Four soft steel fingers with rubber pads hold a picture tube from behind. Something must encircle them and draw them inward when its two ends are pulled together.

Sizes are in mm from the tube's axis; everything lies in one plane, 86.2 behind the screen frame's front. The fingers end in hooks 12 wide, on lines 40 degrees from horizontal through (±114, ±79). Each hook's floor is 18.2 out from that point. The glass's shoulder, 4 ahead, reaches 129 sideways and 94 up and down. Frame wires cross at ±75 sideways, 103 above and 104 below, at up to 30 degrees to the axis.

The two pulling lugs are on the right, 137 out. Each has a 4.5 hole leading into a 2.4 slot, and their bearing faces, raked 8 degrees, meet the band's ends 73.8 above and 33.8 below the axis. The pull is 80 N, or 145 N if the screw is overrun.

It goes on by hand and has to open over the hooks. We build 150,000 sets a year.

Opening over four hooks and springing back calls for spring steel, and the small pull allows thin wire. At 2 mm diameter, 145 N is only 46 MPa of tension, but bending adds far more. The side wire pulls 4.4 mm outside the hook's edge, and 640 N mm on a section modulus of 0.785 mm³ is about 815 MPa, or some 860 MPa in all. Hard-drawn spring wire of this size breaks above 1500 MPa, so it holds; soft wire would yield there. The band is formed on a wire machine, headed at both ends, stress-relieved and phosphated.

It follows a rectangle with cut corners. Each cut has about 19 mm of straight wire between its 4 mm radius bends, enough to lie flat across a 12 mm hook. The sides run at 137 mm and the top and bottom at 98.5 mm. That clears the glass by about 5 mm and the frame wires by 2.7 or more.

Each end carries a button head 4 mm across and 1.5 mm thick. It drops through the 4.5 mm hole and catches behind the 2.4 mm slot, so no tool is needed to attach the lugs. The last length at each end is straight and lies on the line of pull, so the wire there is bent only a little: on the lug's raked face the head bears 1.6 mm off the wire's axis, which adds about 295 MPa at 145 N.

CAD program (CadQuery, mm):

```python
"""Tension band. Its screw draws the feet's soft fingers in until the pads press, whatever the size of the glass."""

from math import cos, radians, sin, tan
import cadquery as cq

SIDES = (-1, 1)
TUBE_W = 298
TUBE_H = 228
TUBE_R = 35
SKIRT = 62
CORNER_X, CORNER_Z, CORNER_TURN = TUBE_W / 2 - TUBE_R, TUBE_H / 2 - TUBE_R, 40
BOSS_OUT = 46
BOSS_TOP = 22
FOOT_T = 1.5
FOOT_LEG = 37
FOOT_FINGER = 30
FOOT_HOOK = 7
PAD_T = 4
PAD_SQUEEZE = 0.7
FOOT_KNEE = TUBE_R + SKIRT + (PAD_T - PAD_SQUEEZE) * 2**0.5 - FOOT_LEG
BAND_WIRE, BAND_R, BAND_X, BAND_Z, BAND_HEAD, BAND_HEAD_H = 2, 4, 137, 98.5, 4, 1.5
BAND_AT = 20
BAND_GAP = 4
LINK_T = 2
LINK_L = 53
LINK_RAKE = 8  # the keyhole's leg is hooked, so that the pull keeps the wire's head at the slot's end
LINK_FALL = tan(radians(LINK_RAKE))
KEYHOLE_SLOT = 2.4


def octagon(x, z, out, y):
    """Half a loop round the funnel, from the top down the right side, with its corners cut off at out."""
    c, s = cos(radians(CORNER_TURN)), sin(radians(CORNER_TURN))
    quarter = [(CORNER_X + (out - (z - CORNER_Z) * s) / c, y, z), (x, y, CORNER_Z + (out - (x - CORNER_X) * c) / s)]
    return quarter + [(x, y, -z) for x, y, z in reversed(quarter)]


def foot_points():
    """Flange, leg, a finger over the glass's shoulder, and a hook for the tension band."""
    mid, knee = FOOT_LEG + FOOT_T / 2, FOOT_KNEE + FOOT_T / 2 * (2**0.5 - 1)
    x, z = mid - FOOT_FINGER / 2**0.5, knee + FOOT_FINGER / 2**0.5
    return [(BOSS_OUT + 5, BOSS_TOP + FOOT_T / 2), (mid, BOSS_TOP + FOOT_T / 2), (mid, knee), (x, z), (x + FOOT_HOOK / 2**0.5, z + FOOT_HOOK / 2**0.5)]


BAND_OUT, BAND_Y = foot_points()[3][0] + (1.5 * 2**0.5 - 1) * FOOT_T + BAND_WIRE / 2, foot_points()[3][1]


def band_points():
    right = octagon(BAND_X, BAND_Z, BAND_OUT, BAND_Y)
    seat = LINK_L - LINK_T / 2 / cos(radians(LINK_RAKE)) - (BAND_HEAD**2 - KEYHOLE_SLOT**2) ** 0.5 / 2 * LINK_FALL  # a head bears on both edges of the slot
    low, high = ((BAND_X, BAND_Y, BAND_AT + s * (BAND_GAP / 2 + seat - BAND_HEAD_H)) for s in SIDES)
    return [high, right[1], right[0], *[(-x, y, z) for x, y, z in right], right[3], right[2], low]


points = band_points()
path = cq.Workplane(obj=cq.Wire.makePolygon(points).fillet(BAND_R))
band = cq.Workplane("XY", origin=points[0]).circle(BAND_WIRE / 2).sweep(path, transition="transformed")
for end, way in ((points[0], 1), (points[-1], -1)):  # button heads
    band = band.union(cq.Workplane("XY", origin=end).circle(BAND_HEAD / 2).extrude(way * BAND_HEAD_H))

result = band
```
